The lower half of a compass card's sealed float has to displace at least 28 cm³ and weigh no more than 14 g, because the float carries most of the card's weight in an alcohol mixture. Its upper shell meets it on a flat flange 60 mm across; 13.7 mm below that joint it rests on the 17 mm flange of a central hub, whose body is 14 mm across, and two 5 mm tubes with magnets are soldered along its underside, 17 mm either side of the centre. A 2 mm plug, 13 mm from the centre and midway between the tubes, closes the float last; the leak test presses on it with 0.2 bar, and 300 are needed a year.

The pan must be light, tight and easy to solder, and it can't be magnetic. Nickel silver sheet, 0.3 mm thick, gives about 12 g. It is spun over a former, which suits a round shell at this volume.

The wall is 55 mm across and ends in a flange that gives the upper shell a flat lap nearly 2 mm wide for solder. The corner at the floor has a 6 mm inside radius. It spins without tearing and still leaves 42 mm of flat floor, so each magnet tube touches along about 25 mm.

Between hub and corner the floor spans about 13 mm. At 0.2 bar the bending stress is about 0.02 × 13² / (2 × 0.3²) = 19 MPa, far below yield.

The centre hole is 14.1 mm, with a solder gap round the hub. A 2.1 mm vent lets hot air out while the seams are soldered; without it, the air would blow through the solder.

CAD program (OpenSCAD, mm):

```openscad
// Float pan. Its joint with the upper shell lies at z = -0.3, not at z = 0.

$fn = 180;

SOLDER_GAP = 0.05;
FLOAT_R = 27.5;
FLOAT_RIM_R = 30;
SHELL_T = 0.3;
RIM_BEND = 0.6;
PAN_Z = -14;
PAN_CORNER = 6;
VENT_X = -13;
VENT_D = 2;
HUB_D = 14;

// Points of an arc about c, from angle a0 to a1.
function arc(c, r, a0, a1, n = 24) =
    [for (i = [0:n]) let (a = a0 + (a1 - a0) * i / n) c + r * [cos(a), sin(a)]];

// Its wall in (r, z): the inside from the hub to the rim, then back outside.
module pan_profile() {
    r = FLOAT_R - SHELL_T;
    floor_z = PAN_Z + SHELL_T;
    hub_r = HUB_D / 2 + SOLDER_GAP;
    corner = [r - PAN_CORNER, floor_z + PAN_CORNER];
    bend_r = RIM_BEND + SHELL_T;
    bend = [r + bend_r, -SHELL_T - bend_r];

    polygon(concat(
        [[hub_r, floor_z]],
        arc(corner, PAN_CORNER, -90, 0),
        arc(bend, bend_r, 180, 90),
        [[FLOAT_RIM_R, -SHELL_T], [FLOAT_RIM_R, -2 * SHELL_T]],
        arc(bend, RIM_BEND, 90, 180),
        arc(corner, PAN_CORNER + SHELL_T, 0, -90),
        [[hub_r, PAN_Z]]
    ));
}

module pan() {
    rotate_extrude() pan_profile();
}

module vent() {
    translate([VENT_X, 0, PAN_Z - SHELL_T / 2])
        cylinder(r = VENT_D / 2 + SOLDER_GAP, h = 2 * SHELL_T);
}

difference() {
    pan();
    vent();
}
```
